Under an indexing table, a shallow recess in the aluminium housing needs a cover that also carries the lock spring. Depths are from the recess's roof, downwards; places are from the table's axis.

The recess is 72.6 mm wide and ends 115.3 mm in front of the axis, with 8.3 mm corner radii. Towards the axis it ends at a round flange, 138 mm across. The machine bed lies at depth 4.5 and must not be touched. Two M4 taps in the roof are 80 mm in front of the axis and 28 mm to either side.

The spring stands 90 mm in front of the axis. It is 9.5 mm across, needs its seat at depth 2, and pushes down with 86 to 140 N. A nut round it, 36 mm across, comes down to depth 1.5 at every cycle. There is no air pressure here, only oil mist and dirt. Quantity: 500 a year.

The cover has to hold 140 N of spring and stay off the machine bed. A 4 mm sheet does both: it lies against the roof of the recess and ends 0.5 mm short of the bed.

Its outline follows the recess with 0.3 mm of gap, and an arc of 69.3 mm radius fits round the flange. It is laser-cut from 5052-H32, which resists corrosion without a coating, and then tumbled to take off the burrs.

One round pocket, 38 mm across and 2 mm deep, is milled into the upper face. Its floor is the spring's seat. It also lets the 36 mm nut come down to depth 1.5, with 0.5 mm left under it; a flat cover would be hit. The floor below is still 2 mm thick.

Two countersunk M4 screws hold it, one each side of the spring. Their heads sink into the sheet, because only 0.5 mm is free underneath.

The part in build123d (millimetres):

```python
"""Cover. The origin is on the table's axis, level with the lower face; z points up, so the recess's roof is at z = 4. The front is at -y."""

from build123d import *

def both(x, z):
    return [(-x, z), (x, z)]


CLEAR = {4: 4.5, 6: 6.6, 8: 9}  # ISO 273 clearance holes
SINK = {4: 9, 6: 13.5}  # countersinks for ISO 10642
FOOT_D = 138
LOCK_R = 90
LOCK_AT = (0, -LOCK_R)
COVER_W = 72
COVER_FRONT = 115
COVER_CORNER = 8
COVER_T = 4
COVER_GAP = 0.3
COVER_SCREWS = both(28, -80)
SPRING_SEAT = (38, 2)
DOWN = (Align.CENTER, Align.CENTER, Align.MAX)
UNDER = Rot(180, 0, 0)


def on(places, z=0, plane=Plane.XY, under=False):
    """Frames for holes: each at a place of the plane, its z pointing out of the metal."""
    return [plane.location * Pos(*p, z) * (UNDER if under else Rot()) for p in places]


def drill(d, depth):
    Cylinder(d / 2, depth, align=DOWN, mode=Mode.SUBTRACT)


def countersink(size, depth):
    drill(CLEAR[size], depth)
    Cone(CLEAR[size] / 2, SINK[size] / 2, (SINK[size] - CLEAR[size]) / 2, align=DOWN, mode=Mode.SUBTRACT)


def cover_outline(gap=0):
    with BuildSketch() as outline:
        with Locations((0, -COVER_FRONT - gap)):
            RectangleRounded(COVER_W + 2 * gap, COVER_FRONT - 30, COVER_CORNER + gap, align=(Align.CENTER, Align.MIN))
    return outline.sketch


with BuildPart() as cover:
    with BuildSketch():
        add(cover_outline())
        Circle(FOOT_D / 2 + COVER_GAP, mode=Mode.SUBTRACT)
    extrude(amount=COVER_T)
    with Locations(on(COVER_SCREWS, under=True)):
        countersink(4, COVER_T)
    with Locations(on([LOCK_AT], COVER_T)):
        drill(*SPRING_SEAT)

result = cover.part
```
